Five equal bearings are needed per grapple for the eyes of its cylinder and link, 750 a year in all.

The pin is hardened, ground to 49.92 mm, and swings slowly through less than a quarter turn. The eye's bore is 58 mm, with 11 to 13 mm of steel round it. Lengthwise there is 72 mm between two dirt seals in the narrowest eye. The bearing has to stay put in the eye, and run on the pin with 0.08 mm of play once fitted. In three places grease arrives at the middle of the length, either through the eye from one side or through the pin; in the other two it comes from one end.

Worst load is 450 kN, when one shell of the grapple is blocked; in normal work it is 191 kN. Concrete dust and water get as far as the seals.

Load decides the material. The grease groove and the end chamfers leave 65 of the 72 mm to bear, so the worst pressure is 450,000 / (50 × 65) = 138 MPa, with dust about. I use 16MnCr5, case-hardened for a hard running face over a tough core.

It is turned from tube and ground inside and out after hardening. The outside is 58.08 mm, a press fit in the eye. The bore is ground to 50.055. It closes by only about 0.055, because the eye stretches and takes up the rest of the 0.08; it ends at 50.00 and leaves the wanted play. A bore of 50.08 would end at 50.025 and leave 0.105 mm of play instead of 0.08.

Halfway along, a groove 6 mm wide and about 1 mm deep runs round the bore. One 4 mm hole joins it to the outside. Grease from the eye or from the pin therefore spreads round the whole pin. Edges have 0.5 mm chamfers to start the pressing.

The part in CadQuery (millimetres):

```python
"""Eye bush. Case-hardened and ground, with a grease groove and its hole."""

import cadquery as cq

LEAD_IN = 1
PRESS = 0.08  # on the bush
CLOSING = 0.055  # left over in the bore, which closes by as much as the bush goes in; the eye's stretch takes up the rest
PIN_D, PIN_SEAT = 50, 58
EYE_WIDTH, EYE_SEAL_T, GREASE_D = 80, 4, 4
BUSH_LENGTH = EYE_WIDTH - 2 * EYE_SEAL_T  # 65 of it bears, less groove and chamfers: 59 MPa from the cylinder, and 138 from the link at most

middle = BUSH_LENGTH / 2

bush = (
    cq.Workplane("XY")
    .circle((PIN_SEAT + PRESS) / 2)
    .circle((PIN_D + CLOSING) / 2)
    .extrude(BUSH_LENGTH)
    .faces("<Z or >Z")
    .edges()
    .chamfer(LEAD_IN / 2)
)
groove = cq.Workplane("XY", origin=(0, 0, middle)).circle((PIN_D + 2) / 2).extrude(3, both=True)
grease_hole = cq.Workplane("YZ", origin=(0, 0, middle)).circle(GREASE_D / 2).extrude(PIN_SEAT)

result = bush.cut(groove).cut(grease_hole)
```
